Two ribs run fore and aft through the welded aluminium tray of a field rover. Each stiffens the tray, carries a towing point at the rear and holds a pin that locates the cover. We need 20 a year.

Lengths are from the tray's middle, heights from its underside.
- The floor's top is at 3 mm and the tray's rim at 80 mm.
- The end plates' inner faces are at ±232 mm, their outer faces at ±235 mm. They accept a tab up to 44 mm high, centred at 41 mm.
- Gearmotors 52 mm in diameter pass across at ±200 mm, 40 mm up, and must not touch.
- The cover's pin has a 4 m6 shank, 10 mm long. It stands upright in the rim, 214 mm forward of the middle.
- Towing pull is 400 N, by a hook up to 16 mm thick behind the rear end plate.
- Cross members at ±77 mm together bring 150 N to each rib in a jolt.
- Keep it light.

The pin decides the thickness. Its hole goes down into the plate's edge, so I take 8 mm 6061-T6, which leaves 2 mm on each side of a 3.97 mm hole, 11 mm deep. The hole is reamed after welding, so that weld shrinkage doesn't move it. The outline is laser cut.

The rib stands on the floor between the end plates, and its 44 mm tabs pass through both. The rear tab runs on into a round eye with a 20 mm bore, centred 20 mm behind the end plate. The eye is no higher than the tab, so it passes through the same slot. Its net section is 24 x 8 mm, and 400 N gives 2 MPa.

Two 54 mm holes clear the motors by 1 mm all round. Three slots of 62 x 36 mm take out about 125 g. They leave 16 mm of plate beside each motor hole, which is ample for 150 N.

The model, in CadQuery:

```python
"""Long rib, lying flat: x runs rearward from the tray's middle, y up from its underside. AXLE_Z and TRAY_Z are heights above the ground."""

import cadquery as cq

AXLE_Y = 200
AXLE_Z = 165
TRAY_L = 470
TRAY_H = 80
TRAY_Z = 125
TRAY_T = 3
THICK_T = 8
RIB_PROUD = 1.5
RIB_TAB = (41, 44)
RIB_MOTOR_HOLE, RIB_WINDOWS, RIB_WINDOW = 54, (-126, 0, 126), (62, 36)
TOW_EYE_Y, TOW_EYE_BORE = 255, 20  # in the long ribs' rear tabs
PIN_Y = -214
PIN_SHANK = (4, 10)
INNER_Y = TRAY_L / 2 - TRAY_T
DOWEL_HOLE = 3.97  # tight on 4 m6

web = cq.Workplane("XY", origin=(0, (TRAY_T + TRAY_H) / 2, 0)).box(2 * INNER_Y, TRAY_H - TRAY_T, THICK_T)

front = -(TRAY_L / 2 + RIB_PROUD)
tabs = (
    cq.Workplane("XY", origin=((front + TOW_EYE_Y) / 2, RIB_TAB[0], 0))
    .box(TOW_EYE_Y - front, RIB_TAB[1], THICK_T)
    .edges("|Z and <X")
    .fillet(RIB_PROUD)
)
tow_eye = (
    cq.Workplane("XY", origin=(TOW_EYE_Y, RIB_TAB[0], 0))
    .circle(RIB_TAB[1] / 2)
    .extrude(THICK_T / 2, both=True)
)

pin_hole = (
    cq.Workplane("XZ", origin=(PIN_Y, TRAY_H, 0))
    .circle(DOWEL_HOLE / 2)
    .extrude(PIN_SHANK[1] + 1)
)

rib = (
    web.union(tabs)
    .union(tow_eye)
    .faces(">Z")
    .workplane(origin=(0, 0, 0))
    .pushPoints([(TOW_EYE_Y, RIB_TAB[0])])
    .hole(TOW_EYE_BORE)
    .pushPoints([(s * AXLE_Y, AXLE_Z - TRAY_Z) for s in (-1, 1)])
    .hole(RIB_MOTOR_HOLE)
    .pushPoints([(y, AXLE_Z - TRAY_Z - 2) for y in RIB_WINDOWS])
    .slot2D(*RIB_WINDOW)
    .cutThruAll()
    .cut(pin_hole)
)

result = rib
```
